This part holds one end of all twelve rollers of an omnidirectional wheel and fixes them to its hub. Take the wheel's axis and the hub's end face as datum.

- **Hub:** 156 mm across, open bore 130. Twelve M5 threads on a 140 mm circle, each midway between two rollers.
- **Axles:** twelve, 8 mm across, M5 thread in the end. Each end's centre lies 110 mm out along its roller's radial line, then 36.8 mm along the tangent, clockwise as you look at the hub's face, and 9.2 mm behind that face. The axle leans 45° to the wheel's axis.
- **Gear nose:** 96 mm across, through the centre.
- **Room:** 16 mm in front of the hub's face. Only the rollers may touch the floor, at radius 127.

Each axle end brings up to 680 N radially, as the floor contact nears that end of its roller, and 300 N along the axle. Indoor floors. 200 a year.

Twelve slanted seats on one flat hub face suggest a single sheet with bent tabs. It is laser cut from 4 mm S355, and each tab is bent 45° toward the rollers, so that it lies square on its axle's end. The inside radius is 7.5 mm, and a rounded notch 6 mm wide beside each tab keeps the bend from tearing.

A tab is 30.5 mm wide at the bend. The push of 300 N along the axle acts 16.7 mm from there and gives about 60 MPa, or about 120 together with the twist from the radial load.

All holes are 5.5 mm, for M5. The centre is open to 114 mm, which leaves 9 mm round the gear's nose. The tabs' corners end about 2 mm inside the floor radius, which is enough on flat floors only. Because the tabs lean one way, the part is handed.

The part in CadQuery (millimetres):

```python
"""Inner wheel plate left."""

import math
import cadquery as cq

CLEAR = {2.5: 2.9, 3: 3.4, 4: 4.5, 5: 5.5, 6: 6.6, 8: 9}


def polar(radius, degrees):
    return radius * math.cos(math.radians(degrees)), radius * math.sin(math.radians(degrees))


def circle_of(diameter, count, start=0):
    return [polar(diameter / 2, start + k * 360 / count) for k in range(count)]


ROLLERS, ROLLER_CIRCLE, ROLLER_ANGLE = 12, 220, 45
ROLLER_SPAN = 104
HUB_WIDTH = 92
HUB_BORE = 130
PLATE_SCREWS = circle_of(140, 12, 15)
WHEEL_PLATE, TAB_BEND = 4, 7.5  # thickness, inside radius
TAB_ROOT, TAB_TIP, TAB_RELIEF = 88, 8.5, 6
ROLLER_SIN, ROLLER_COS = math.sin(math.radians(ROLLER_ANGLE)), math.cos(math.radians(ROLLER_ANGLE))
TAB_SETBACK = TAB_BEND * math.tan(math.radians(ROLLER_ANGLE / 2))
TAB_START = (ROLLER_SPAN / 2 - HUB_WIDTH / 2 * ROLLER_COS) / ROLLER_SIN - TAB_SETBACK
TAB_HOLE = (HUB_WIDTH / 2 - ROLLER_SPAN / 2 * ROLLER_COS) / ROLLER_SIN - TAB_SETBACK
TAB_OUTER = ROLLER_CIRCLE / 2 + TAB_TIP


def wheel_plate(hand):
    """The flat middle of a side plate, up to where the tabs begin to bend."""
    tooth = [(TAB_OUTER, TAB_START - 5), (TAB_OUTER, TAB_START), (TAB_ROOT, TAB_START), (TAB_ROOT, TAB_START - 2), (TAB_ROOT - TAB_RELIEF, TAB_START - 2)]

    def turned(x, y, k):
        return polar(math.hypot(x, y), hand * (math.degrees(math.atan2(y, x)) + k * 360 / ROLLERS))

    return (
        cq.Workplane("XY")
        .polyline([turned(x, y, k) for k in range(ROLLERS) for x, y in tooth])
        .close()
        .pushPoints(PLATE_SCREWS)
        .circle(CLEAR[5] / 2)
        .moveTo(0, 0)
        .circle(HUB_BORE / 2 - 8)
        .extrude(WHEEL_PLATE)
        .pushPoints([turned(TAB_ROOT - TAB_RELIEF / 2, TAB_START - 2, k) for k in range(ROLLERS)])
        .circle(TAB_RELIEF / 2)
        .cutBlind(WHEEL_PLATE)
    )


def wheel_tab(hand, bent):
    """One tab beyond its bend."""
    eye = (ROLLER_CIRCLE / 2, hand * TAB_HOLE)
    run = ROLLER_CIRCLE / 2 - TAB_ROOT
    slope = math.degrees(math.atan2(TAB_HOLE, run) + math.asin(TAB_TIP / math.hypot(TAB_HOLE, run)))
    touch, top = [(eye[0] + x, eye[1] + y) for x, y in (polar(TAB_TIP, hand * a) for a in (90 + slope, 60))]
    return (
        cq.Workplane(bent)
        .moveTo(*touch)
        .lineTo(TAB_ROOT, 0)
        .lineTo(TAB_OUTER, 0)
        .lineTo(TAB_OUTER, hand * TAB_HOLE)
        .threePointArc(top, touch)
        .close()
        .moveTo(*eye)
        .circle(CLEAR[5] / 2)
        .extrude(WHEEL_PLATE)
    )


hand = -1

bend = (
    cq.Workplane("XZ", origin=(0, hand * TAB_START, 0))
    .moveTo(TAB_ROOT, 0)
    .rect(TAB_OUTER - TAB_ROOT, WHEEL_PLATE, centered=False)
    .revolve(ROLLER_ANGLE, (0, -TAB_BEND), (-hand, -TAB_BEND))
)
bent = cq.Plane(
    origin=(0, hand * (TAB_START + TAB_BEND * ROLLER_SIN), TAB_BEND * (ROLLER_COS - 1)),
    xDir=(1, 0, 0),
    normal=(0, hand * ROLLER_SIN, ROLLER_COS),
)
tab = bend.union(wheel_tab(hand, bent))

plate = wheel_plate(hand)
for k in range(ROLLERS):
    plate = plate.union(tab.rotate((0, 0, 0), (0, 0, 1), k * 360 / ROLLERS))

result = plate
```
